Please design the driven crank shaft of a shaking incubator deck. Heights are from the lower face of its lower bearing, on the shaft's axis.

- Bearings: two, 17 × 35 × 10 mm, from 0 to 20, in a boss 50 mm across that ends at 24.
- Flywheel: bore 14 mm, 5 mm keyway, hub from −25 to 0. It brings 2.4 Nm. The floor sheet lies at −35.5.
- Crank journal: a 14.04 mm shank, 12 mm long, 12.5 mm off the axis. Its shoulder rests at 42, and a 4 × 24 mm cross pin goes in at 36.
- Counterweight: 10 mm thick, bore 46.4 mm, resting at 32. Three M5 screws on a 33 mm radius hold it, one of them opposite the journal.
- A table arm moves from 44 upward.

The table pulls sideways with 710 N at height 57, turning at 400 rpm with 19 kg on its tray. Spilled medium and ethanol drip on to the shaft from above. 1,200 a year.

This shaft is round apart from an offset socket, a keyseat and a few holes, so it is turned from stainless 303, which cuts freely and stands the spills. Socket, tapped holes and keyseat are then milled.

- **Bearing seat, 17 mm.** At the upper bearing's centre the side force gives 710 N × 42 mm / 482 mm³ = 62 MPa, without counting the counterweight's relief.
- **Clamping.** An M12 nut presses the flywheel hub and both inner rings against a 21 mm shoulder. The seat stops 0.5 mm short of the lower bearing's face, so the hub bears on the ring and not on the shaft.
- **Flange, 80 × 7 mm.** It carries the counterweight and its screws. It also overhangs the bearing boss by 15 mm all round, so drips are thrown clear of the bearings.
- **Web, 46 mm across.** It ends at 42, 2 mm under the arm. The socket is 14 mm deep for a 12 mm shank, so the journal seats on its shoulder.

CAD program (CadQuery, mm):

```python
"""Main shaft. The lower face of its lower bearing lies at z = 37, so z is the brief's height plus 37."""

from math import cos, radians, sin
import cadquery as cq

THROW = 12.5
PLATE_Z = 34
SEAT = 17.005
BEARING_W = 10
SHOULDER = 3
NECK_D = 21
LOWER_Z = PLATE_Z + SHOULDER
WEB_Z, WEB_H, WEB_D, FLANGE_D, FLANGE_T = 62, 17, 46, 80, 7
SHANK_D, SHANK_L, SOCKET_L, LEAD_IN = 14, 12, 14, 0.5
CROSS_PIN, CROSS_PIN_L, CROSS_PIN_Z = 3.97, 24, WEB_Z + WEB_H - SHANK_L / 2  # reamed for a 4 mm pin
WEIGHT_SCREWS = [(33 * cos(radians(a)), 33 * sin(radians(a))) for a in (90, 210, 330)]
WHEEL_Z = 12
STUB_D = 14
KEY_W = 5
KEY_L = 14
KEY_Z = 26
KEY_DEPTH = 3
THREAD_Z = (WHEEL_Z - 7.5, WHEEL_Z + 0.5)

# Half section: (radius, z)
profile = [
    (0, THREAD_Z[0]),
    (12 / 2 - 1, THREAD_Z[0]),
    (12 / 2, THREAD_Z[0] + 1),
    (12 / 2, THREAD_Z[1]),  # M12 with its relief
    (9.4 / 2, THREAD_Z[1]),
    (9.4 / 2, WHEEL_Z + 3.5),
    (STUB_D / 2, WHEEL_Z + 3.5),
    (STUB_D / 2, LOWER_Z + 0.5),
    (SEAT / 2 - LEAD_IN, LOWER_Z + 0.5),
    (SEAT / 2, LOWER_Z + 0.5 + LEAD_IN),
    (SEAT / 2, LOWER_Z + 2 * BEARING_W),
    (NECK_D / 2, LOWER_Z + 2 * BEARING_W),
    (NECK_D / 2, WEB_Z),
    (FLANGE_D / 2, WEB_Z),
    (FLANGE_D / 2, WEB_Z + FLANGE_T),
    (WEB_D / 2, WEB_Z + FLANGE_T),
    (WEB_D / 2, WEB_Z + WEB_H),
    (0, WEB_Z + WEB_H),
]
shaft = cq.Workplane("XZ").polyline(profile).close().revolve(360, (0, 0), (0, 1))

# Crank pin socket and its cross pin
socket = (
    cq.Workplane("XY", origin=(0, -THROW, WEB_Z + WEB_H))
    .circle(SHANK_D / 2)
    .extrude(-SOCKET_L)
)
cross_pin = (
    cq.Workplane("XZ", origin=(0, CROSS_PIN_L + 1 - WEB_D / 2, CROSS_PIN_Z))
    .circle(CROSS_PIN / 2)
    .extrude(2 * (CROSS_PIN_L + 1))
)

weight_screws = (
    cq.Workplane("XY", origin=(0, 0, WEB_Z))
    .pushPoints(WEIGHT_SCREWS)
    .circle(5 / 2)
    .extrude(FLANGE_T)
)

keyway = (
    cq.Workplane("YZ", origin=(STUB_D / 2, 0, KEY_Z))
    .slot2D(KEY_L, KEY_W, 90)
    .extrude(-KEY_DEPTH)
)

result = shaft.cut(socket).cut(cross_pin).cut(weight_screws).cut(keyway)
```
